Seals the hatch in a rescue buoy's underside. Datum: the hull's flat seal face, at the hatch's centre; x forward, y to port, distances outward.

- It lies in a well of 200 x 254 mm, corners 52. The hull's skin is about 43 mm out, crowned fore and aft.
- Fourteen M4 inserts: x = ±88 at y = ±25 and ±75; x = -48, 0, 48 at y = -115; x = -48, 12, 48 at y = 115. They scatter by 1%.
- A plastic tray, 130 x 120 mm and 108 x 192 at its tongues, stands 4 mm proud of the face. Under it sit an antenna (12 x 60, 28 high, x = -39) and a receiver (36 x 36, 11 high, x = 35), with leads between.
- Thrown from 15 m, it may land flat: 0.15 MPa.
- Radio must pass. IP68, sun, sea water. 800 a year.

Radio, sun and salt point to ASA, injection moulded with a 3 mm wall. A dome gives the antenna its height, and its 600 mm crown follows the hull, 42 mm out at most.

The blow is 0.15 MPa x 144 x 198 mm = 4.3 kN over the dome. Four ribs run from wall to wall, about 24 mm deep at mid span, and arch over the leads. Their ends stop 0.8 mm short of the tray and catch it in a hard landing.

The 5 mm seal cord lies between two low ribs, inside the screws. The cover stands 3.7 mm off the hull there, which squeezes the cord by 26%. Each screw clamps on a steel sleeve, so the squeeze doesn't depend on the fitter.

The sleeves stand in slots that point at the cover's middle, with 1.7 mm of float along and 0.7 across, for the inserts' scatter. One slot is 12 mm off the pattern, so the cover fits one way only.

The part in build123d (millimetres):

```python
"""Hatch cover. z = 0 is the floor of the seal's groove, 3.7 outside the hull's seal face; the dome points out of the hull, along +z, with x forward and y to starboard."""

import math
from build123d import *

MID_Z = 100  # middle plane
HULL_DRAFT = 3
LAND = 58  # from the middle plane down to the hatch's seal face
KEY = 12  # one screw of the hatch and one of the tray stand off their patterns, so that each fits one way only
HATCH_SCREWS = [(x, y) for x in (-88, 88) for y in (-75, -25, 25, 75)] + [(x, side * 115) for side, middle in ((-1, 0), (1, KEY)) for x in (-48, middle, 48)]
BREAK = 0.5  # lead-in chamfers
HATCH_GAP = 3.7
HATCH_GROOVE_W = 6.6
HATCH_RIB = 1.7
COVER, COVER_ROOM = (196, 250, 50), (144, 198, 24)
COVER_WALL, COVER_LIP, COVER_LIP_T = 3, 5, 2
CROWN_R, CROWN_X = 600, -55  # the cover follows the hull's crown
COVER_RIBS, RIB_GAP = (-44, -34, 34, 44), 0.8  # from wall to wall, against the water's blow; their ends stand that far off the tray, and catch it when the buoy lands on its hatch
ARCH_L, ARCH_H, ARCH_R = 74, 9, 16  # the ribs arch over the leads of the lower receiver and antenna
HATCH_SLEEVE = (4.2, 6, 7)
HATCH_FLOAT, HATCH_SIDE_FLOAT, STOP_WALL = 1.7, 0.7, 2  # the sleeves stand in slots that point at the cover's middle, and take up 1% of scatter in shrinkage and 40 K
DOME_H = MID_Z - LAND - HATCH_GAP - COVER_WALL
TRAY_T = 4


def grown(outline, by):
    length, width, corner = outline
    return length + 2 * by, width + 2 * by, corner + by


def plug(length, width, corner, height, foot, grow=0, draft=HULL_DRAFT):
    """What forms a recess: a rounded block that stands on z = 0 and widens upward, with a radius at its foot; grow makes it larger all round."""
    out = grow * math.tan(math.radians(45 - draft / 2))
    with BuildPart() as block:
        with BuildSketch(Plane.XY.offset(-grow)):
            if length == width:
                Circle(width / 2 + out)
            elif corner:
                RectangleRounded(length + 2 * out, width + 2 * out, corner + out)
            else:
                SlotOverall(length + 2 * out, width + 2 * out)
        extrude(amount=height + grow, taper=-draft)
        fillet(block.faces().sort_by(Axis.Z)[0].edges(), foot + grow)
    return block.part


def hatch_dome(wall):
    """The room under the cover's dome, larger all round by wall."""
    with BuildPart() as dome:
        with BuildSketch():
            RectangleRounded(*grown(COVER_ROOM, wall))
        extrude(amount=DOME_H + COVER_WALL + 1, taper=HULL_DRAFT)
        with Locations((CROWN_X, 0, DOME_H - CROWN_R)):
            Cylinder(CROWN_R + wall, COVER[1], rotation=(90, 0, 0), mode=Mode.INTERSECT)
        fillet(dome.faces().filter_by(GeomType.CYLINDER).sort_by(SortBy.AREA)[-1].edges(), 5 + wall)
    return dome.part


def hatch_room():
    """What the mould's core forms inside the cover."""
    dome = hatch_dome(0)
    with BuildPart() as ribs:
        with BuildSketch(Plane.XY.offset(TRAY_T - HATCH_GAP + RIB_GAP)):
            with Locations(*[(0, y) for y in COVER_RIBS]):
                Rectangle(COVER[0], COVER_WALL / 2)
        extrude(amount=DOME_H, taper=-0.6)
        with BuildSketch(Plane.XZ):
            with Locations((0, ARCH_H - ARCH_R)):
                SlotCenterToCenter(ARCH_L, 2 * ARCH_R)
        extrude(amount=COVER[1] / 2, both=True, mode=Mode.SUBTRACT)
    with BuildPart() as room:
        add(dome)
        add(ribs.part, mode=Mode.SUBTRACT)
    return room.part


dome, room = hatch_dome(COVER_WALL), hatch_room()
channel = Pos(Z=COVER_WALL) * plug(*grown(COVER, -COVER_LIP_T), COVER_LIP + 1, 1)
slots, width = [Pos(x, -y) * Rot(Z=math.degrees(math.atan2(-y, x))) for x, y in HATCH_SCREWS], HATCH_SLEEVE[1] + 2 * HATCH_SIDE_FLOAT
with BuildPart() as cover:
    with BuildSketch():
        RectangleRounded(*COVER)
    extrude(amount=COVER_WALL + COVER_LIP, taper=1)
    add(channel, mode=Mode.SUBTRACT)
    add(dome)
    add(room, mode=Mode.SUBTRACT)
    for inside in (0, HATCH_RIB + HATCH_GROOVE_W):
        with BuildSketch():
            RectangleRounded(*grown(COVER_ROOM, inside + HATCH_RIB))
            RectangleRounded(*grown(COVER_ROOM, inside), mode=Mode.SUBTRACT)
        extrude(amount=BREAK - HATCH_GAP, taper=1)
    for wall, taper, mode in ((STOP_WALL, 1, Mode.ADD), (0, -1, Mode.SUBTRACT)):
        with BuildSketch(Plane.XY.offset(HATCH_SLEEVE[2] - HATCH_GAP)):
            with Locations(*slots):
                SlotCenterToCenter(2 * (HATCH_FLOAT - HATCH_SIDE_FLOAT), width + 2 * wall)
        extrude(amount=-HATCH_SLEEVE[2], taper=taper, mode=mode)

result = cover.part
```
